Large wheel of the single gear stage that drives a toy drone's propeller. Datum: underside of the lower bearing's flange, on the rotor axis, z up.

- Pinion: nylon, 11 teeth, module 0.4, 20°, profile shift +0.3, tip 5.3 mm; its axis is 14.2 mm away and it spans z -3.4 to +0.1.
- Ratio near 5.5 : 1.
- Shaft: 1.96 mm, lower end at z -3.4, knurled for 3 mm.
- Bearing flange: 4 mm across; the wheel runs against it in flight with 0.53 N, and needs 0.2 mm of float.
- Housing: 12.5 mm radius, floor at z -3.7 with a 5 mm round well in its middle down to z -7.
- 5,600 rpm; a jammed rotor puts 1.8 N on a tooth. Light, quiet, no upkeep.

Acetal runs well against nylon and keeps its size in damp air, so the wheel is moulded from it. The centre distance asks for 71 teeth in all, so the wheel has 60, for 5.45 : 1. A profile shift of -0.3 answers the pinion's +0.3.

The teeth are 2 mm wide. With a form factor near 0.4, 1.8 N gives 1.8 / (2 x 0.4 x 0.4) = 6 MPa, which is little for acetal. Weight comes out of the middle: inside the rim only a 0.85 mm web remains, cut into five spokes.

The 3.9 mm hub is longer than the rim is wide, so that it grips the whole 3 mm knurl. Its top is the thrust face, and its lower end dips into the well. The shaft's hole is 1.87 mm and ends on a shoulder with a 1.2 mm hole through it, which sets the depth of the press. The sprue feeds the hub's lower end, so the teeth fill evenly.

The part in FreeCAD (millimetres):

```python
"""Main gear. Here z = 0 is the underside of the teeth, 2.8 mm below the brief's datum.
The constants that end in _Z are heights above the ground the drone stands on; the datum lies at 64.6 there."""

import math
import FreeCAD as App
import Part
from FreeCAD import Vector

DRAFT = 1.5
PIN_DRAFT = 0.6  # bosses, ribs and cores
MODULE = 0.4
WHEEL_TEETH = 60
SHIFT = 0.3
BACKLASH = 0.1
WHEEL_Z, WHEEL_FACE, WHEEL_TIP_D, WHEEL_RIM_D, WHEEL_WEB = 61.8, 2, 24.5, 21, 0.85
WHEEL_HUB_D, WHEEL_HUB_Z = 3.9, 60.5
SPOKE_COUNT, SPOKE_ROOT_W, SPOKE_TIP_W, SPOKE_R = 5, 2.3, 1.2, 0.7
PRESS, BITE, BORE_LEAD = 0.04, 0.09, 0.3  # on the diameter: of a plain fit, and of knurls
DECK_Z = 65
BUSH_BORE = 2
BUSH_FLANGE_T = 0.4
RUNNING_PLAY = 0.04
END_PLAY = 0.2
SHAFT_D = BUSH_BORE - RUNNING_PLAY
SHAFT_Z = 61.2
SHAFT_KNURL_L = 3
SHAFT_STOP_D = 1.2
SHAFT_HOLE_D = SHAFT_D - BITE


def tan(degrees):
    return math.tan(math.radians(degrees))


def post(d, z0, z1, draft=PIN_DRAFT):
    """A round boss or core pin, d across at z0, that narrows toward z1 (or widens, with a negative draft)."""
    base, axis = Vector(0, 0, z0), Vector(0, 0, z1 - z0)
    high = abs(z1 - z0)
    if draft:
        return Part.makeCone(d / 2, d / 2 - high * tan(draft), high, base, axis)
    return Part.makeCylinder(d / 2, high, base, axis)


def gear_outline(teeth, shift, tip_d):
    """Involute teeth, 20 degrees, with one tooth on +x."""
    pitch_r, angle = MODULE * teeth / 2, math.radians(20)
    base_r, root_r = pitch_r * math.cos(angle), pitch_r - MODULE * (1.25 - shift)
    tip_r = tip_d / 2
    mid_r = (root_r + tip_r) / 2
    thick = MODULE * (math.pi / 2 + 2 * shift * math.tan(angle)) - BACKLASH / 2

    def flank(r, k, side):
        roll = math.acos(base_r / r)
        turn = 2 * math.pi * k / teeth + side * (thick / 2 / pitch_r + math.tan(angle) - angle - math.tan(roll) + roll)
        return Vector(r * math.cos(turn), r * math.sin(turn), 0)

    edges = []
    for k in range(teeth):
        edges += [
            Part.Arc(*(flank(r, k, -1) for r in (root_r, mid_r, tip_r))).toShape(),
            Part.LineSegment(flank(tip_r, k, -1), flank(tip_r, k, 1)).toShape(),
            Part.Arc(*(flank(r, k, 1) for r in (tip_r, mid_r, root_r))).toShape(),
            Part.LineSegment(flank(root_r, k, 1), flank(root_r, k + 1, -1)).toShape(),
        ]
    return Part.Face(Part.Wire(edges))


def shaft_hole(depth):
    """The hole, from z = 0 up, into which a knurled end of the rotor shaft is pressed. The wider mouth over the knurl is lost in the lead-in cone, which is cut last."""
    knurl = post(SHAFT_HOLE_D, 0, SHAFT_KNURL_L, 0)
    return knurl.fuse(post(SHAFT_D - PRESS / 2, SHAFT_KNURL_L, depth, 0))


top = DECK_Z - BUSH_FLANGE_T - END_PLAY - WHEEL_Z
hub_bottom = WHEEL_HUB_Z - WHEEL_Z

gear = gear_outline(WHEEL_TEETH, -SHIFT, WHEEL_TIP_D).extrude(Vector(0, 0, WHEEL_FACE))
gear = gear.cut(post(WHEEL_RIM_D, WHEEL_WEB, WHEEL_FACE, -DRAFT))
gear = gear.fuse([post(WHEEL_HUB_D, 0, top), post(WHEEL_HUB_D, 0, hub_bottom)]).removeSplitter()

# windows between the spokes
spoke = Part.Face(Part.makePolygon([
    Vector(0, -SPOKE_ROOT_W / 2, 0),
    Vector(WHEEL_TIP_D / 2, -SPOKE_TIP_W / 2, 0),
    Vector(WHEEL_TIP_D / 2, SPOKE_TIP_W / 2, 0),
    Vector(0, SPOKE_ROOT_W / 2, 0),
    Vector(0, -SPOKE_ROOT_W / 2, 0),
])).extrude(Vector(0, 0, WHEEL_WEB))
spokes = [spoke.rotated(Vector(0, 0, 0), Vector(0, 0, 1), 360 * k / SPOKE_COUNT) for k in range(SPOKE_COUNT)]
windows = []
for window in Part.makeCylinder(WHEEL_RIM_D / 2, WHEEL_WEB).cut(spokes).Solids:
    corners = [e for e in window.Edges if e.BoundBox.ZLength > WHEEL_WEB / 2]
    windows.append(window.makeFillet(SPOKE_R, corners))
gear = gear.cut(windows)

gear = gear.cut(shaft_hole(top + WHEEL_Z - SHAFT_Z).translated(Vector(0, 0, SHAFT_Z - WHEEL_Z)))
gear = gear.cut(post(SHAFT_STOP_D, hub_bottom, top, 0))
gear = gear.cut(post(SHAFT_HOLE_D + 0.5, top, top - BORE_LEAD, 45))

result = gear.removeSplitter()
Part.show(result)
```
